When a watch's crown is pulled out 0.6 mm, this lever swings with the stem and works the detent that holds both positions. With its 0.51 mm axle as origin, x towards the stem and y outwards along it, the stem's axis is at x = 1.50; a 0.51 mm pin carried by the lever stands in the stem's groove and moves from y = −0.30 to +0.30, where the plate's wall stops it against a 20 N pull. A sprung yoke bears on a round nose of 0.25 mm radius centred at (−0.90, −1.60) with the crown in, and asks up to 4 N at the pin; the lever lies in a covered recess 0.65 mm deep and 2.4 mm in radius, in which it must also drop 0.25 mm to free the stem, and 200,000 are made a year.

All the work is done in one plane, so the lever is a flat blank of hard spring steel strip with its two holes reamed to 0.50 mm for pressed pins.

The recess settles the thickness. Of its 0.65 mm, the drop takes 0.25, so 0.3 mm of steel leaves 0.1 mm in hand.

The pin sits at (1.47, −0.30). It swings 23° and stays within 0.03 mm of the stem's axis, so it keeps its depth in the groove. The eyes have radii of 0.70 and 0.62 mm, which leaves at least 0.37 mm of steel round the holes, more than the strip's thickness.

At the nose 4 N becomes 4 × 1.50/1.84 = 3.3 N. Where the arm leaves the hub it is 0.64 mm wide, and the stress is about 190 MPa, low for hardened strip.

CAD program (CadQuery, mm):

```python
"""Setting lever."""

from math import asin, atan2, cos, degrees, hypot, radians, sin
import cadquery as cq

O = (0, 0)


def polar(r, angle, start=O):
    return (start[0] + r * cos(radians(angle)), start[1] + r * sin(radians(angle)))


def heading(a, b):
    return degrees(atan2(b[1] - a[1], b[0] - a[0]))


LEVER_T = 0.3
LEVER_PIN = 0.5
PULL = 0.6
LEVER_FINGER, LEVER_NOSE = (1.47, -PULL / 2), (-0.9, -1.6)  # from the axle


def link(a, ra, b, rb):
    """Two discs and the web between their tangents."""
    way, side = heading(a, b), 90 + degrees(asin((rb - ra) / hypot(b[0] - a[0], b[1] - a[1])))
    return (
        cq.Workplane("XY")
        .moveTo(*polar(ra, way + side, a))
        .threePointArc(polar(ra, way + 180, a), polar(ra, way - side, a))
        .lineTo(*polar(rb, way - side, b))
        .threePointArc(polar(rb, way, b), polar(rb, way + side, b))
        .close()
        .extrude(LEVER_T)
    )


lever = (
    link(O, 0.7, LEVER_FINGER, 0.62)
    .union(link((-0.35, 0), 0.35, LEVER_NOSE, 0.25))
    .faces(">Z")
    .workplane(origin=(0, 0, 0))
    .pushPoints([O, LEVER_FINGER])
    .hole(LEVER_PIN)
)

result = lever
```
